- Joins a small servo's horn to a tilting camera head, so that both turn together through 80°.
- Datum: centre of the head's hole, with the camera level. The horn's hole is 21.8 mm behind it, at the same height.
- Head: hole 1.0 mm, wall 1.2 mm thick.
- Horn: hole 0.9 mm, 1.4 mm thick. Its near face is 2.3 mm further out than the head's side, so the link runs in the gap between them.
- Both cranks are 3.4 mm long and stand 40° from upright at each end of travel.
- A spring always pulls the link taut, with about 0.7 N at level. The play must be drawn out when the camera looks level.
- A blocked head lets the servo pull or push with 8 N.
- Neighbouring walls keep the link from moving sideways by more than 0.2 mm.
- Needed: 60,000 a year.

A bent wire does this in one piece. Since the neighbours keep it from moving sideways, plain legs are enough, without clips or heads. I use 0.8 mm wire of 304 stainless, which fits both holes and does not rust in them.

The legs point opposite ways, one into the head and one out into the horn. Each is 3 mm long from the run's centre line and passes right through its hole. The bends have a 0.8 mm radius: the faces lie 1.1 and 1.2 mm from the centre line, so only straight wire enters the holes.

The legs are 21.6 mm apart, 0.2 mm less than the holes. Under tension the holes' play takes up 0.1 + 0.05 mm. The last 0.05 mm turns the head by about 1°, which the servo's centring can absorb.

At 8 N the horn leg bends with 8 x 1.9 = 15 N·mm, or 300 MPa, so the wire must be hard drawn.

The part in CadQuery (millimetres):

```python
"""Tilt link. A wire from the head's crank hole at y = 0 to the horn's; the neighbouring walls hold its legs in.
x = 0 on the run's centre line, 1.1 mm outside the head's side, with the head toward +x."""

import cadquery as cq

TILT_Y = -79.3
SERVO_Y = -57.5
LINK_D = 0.8
LINK_LEG = 3
LINK_TAKE_UP = 0.2  # the link is so much shorter than its holes are apart: the spring draws out their play
LINK_BEND_R, LINK_SPAN = 0.8, SERVO_Y - TILT_Y - LINK_TAKE_UP

path = (
    cq.Workplane("XY")
    .moveTo(LINK_LEG, 0)
    .lineTo(LINK_BEND_R, 0)
    .tangentArcPoint((0, LINK_BEND_R), relative=False)
    .lineTo(0, LINK_SPAN - LINK_BEND_R)
    .tangentArcPoint((-LINK_BEND_R, LINK_SPAN), relative=False)
    .lineTo(-LINK_LEG, LINK_SPAN)
)

result = cq.Workplane("YZ", origin=(LINK_LEG, 0, 0)).circle(LINK_D / 2).sweep(path)
```
